A 12 V motor turns a bronze wheel of 62 teeth, module 0.6 and 5 mm width, whose axis crosses the motor's at right angles, 22.5 mm away. The wheel's teeth have a pressure angle of 20° and lean 4.4°, as a right-hand helix. The part on the motor's shaft must turn the wheel one tooth for each revolution and must not let the wheel drive it back; the shaft is 4 mm, with a 12 mm long knurl of 4.1 mm, and the case leaves 10 mm across for whatever turns on it. It runs greased at 3,200 rpm, with up to 28 N mm of torque and 40 N along the shaft, and 3,000 are needed a year. It all sits on a car's exhaust, which shakes it; the motor's detent holds its shaft with 3 N mm when the current is off.

One tooth for each revolution means a worm with a single thread, right-hand like the wheel's teeth. The wheel's pitch radius is 18.6 mm, so 3.9 mm is left for the worm: a pitch diameter of 7.8 mm. Its lead angle is then atan(0.6 / 7.8) = 4.4°. With a friction of 0.1 the friction angle is 5.7°, so at rest the wheel can't drive it back. Shaking can bring the friction below tan 4.4° = 0.077, where the thread alone no longer locks, and the motor's detent must help. At a friction of 0.06, 40 N along the shaft turn the worm with 40 × 3.9 × tan(4.4° − 3.4°) = 2.7 N mm, which the detent's 3 N mm still hold. With less friction the worm can creep back under 40 N; with none at all the detent holds 3 / (0.6 / 2) = 10 N. So on a shaking exhaust the worm doesn't surely hold the wheel. Before the series starts, the drive must be shaken as on the car, with 40 N on the worm and the current off. If it creeps, it needs a motor of the same torque with a stronger detent: 40 × 0.6 / 2 = 12 N mm hold it even without friction.

The thread is 9.0 mm over its tips and 6.3 mm at its root, which leaves 1.1 mm of wall round the bore. The wheel's teeth dip into the thread over a length of 13.4 mm, so the worm is 14 mm long.

C45 steel runs well against bronze and cuts cleanly. The worm is turned, reamed and threaded in one set-up, which keeps thread and bore true to each other; the thread runs out at both ends. The 4.03 mm bore slides along the shaft and presses on the knurl.

The model, in build123d:

```python
"""Worm."""

from math import pi, radians, tan
from build123d import *

WORM_MODULE = 0.6
PRESSURE = 20
BACKLASH = 0.06
WORM_D, WORM_L, WORM_LEAD = 7.8, 14, pi * WORM_MODULE  # pitch diameter, one start
MOTOR_SHAFT_D = 4
WORM_TIP, WORM_ROOT, WORM_BORE = WORM_D + 2 * WORM_MODULE, WORM_D - 2.5 * WORM_MODULE, MOTOR_SHAFT_D + 0.03
WORM_GAP = WORM_LEAD / 2 + BACKLASH - 2.5 * WORM_MODULE * tan(radians(PRESSURE))  # width of the groove's floor


def tube(d, bore, length):
    with BuildPart() as piece:
        with BuildSketch():
            Circle(d / 2)
            Circle(bore / 2, mode=Mode.SUBTRACT)
        extrude(amount=length)
    return piece.part


start, over = -WORM_LEAD * 5, 0.2
mouth = WORM_GAP / 2 + (over + (WORM_TIP - WORM_ROOT) / 2) * tan(radians(PRESSURE))
with BuildPart() as turn:
    with BuildSketch(Plane.XZ):
        Polygon((WORM_ROOT / 2, -WORM_GAP / 2), (WORM_TIP / 2 + over, -mouth), (WORM_TIP / 2 + over, mouth), (WORM_ROOT / 2, WORM_GAP / 2), align=None)
    sweep(path=Helix(WORM_LEAD, WORM_LEAD, WORM_D / 2, mode=Mode.PRIVATE), is_frenet=True)
with BuildPart() as worm:
    add(Pos(0, 0, -WORM_L / 2) * Rot(0, 0, 90) * tube(WORM_TIP, WORM_BORE, WORM_L))
    for k in range(10):
        add(Pos(0, 0, start + k * WORM_LEAD) * turn.part, mode=Mode.SUBTRACT)

result = worm.part
```
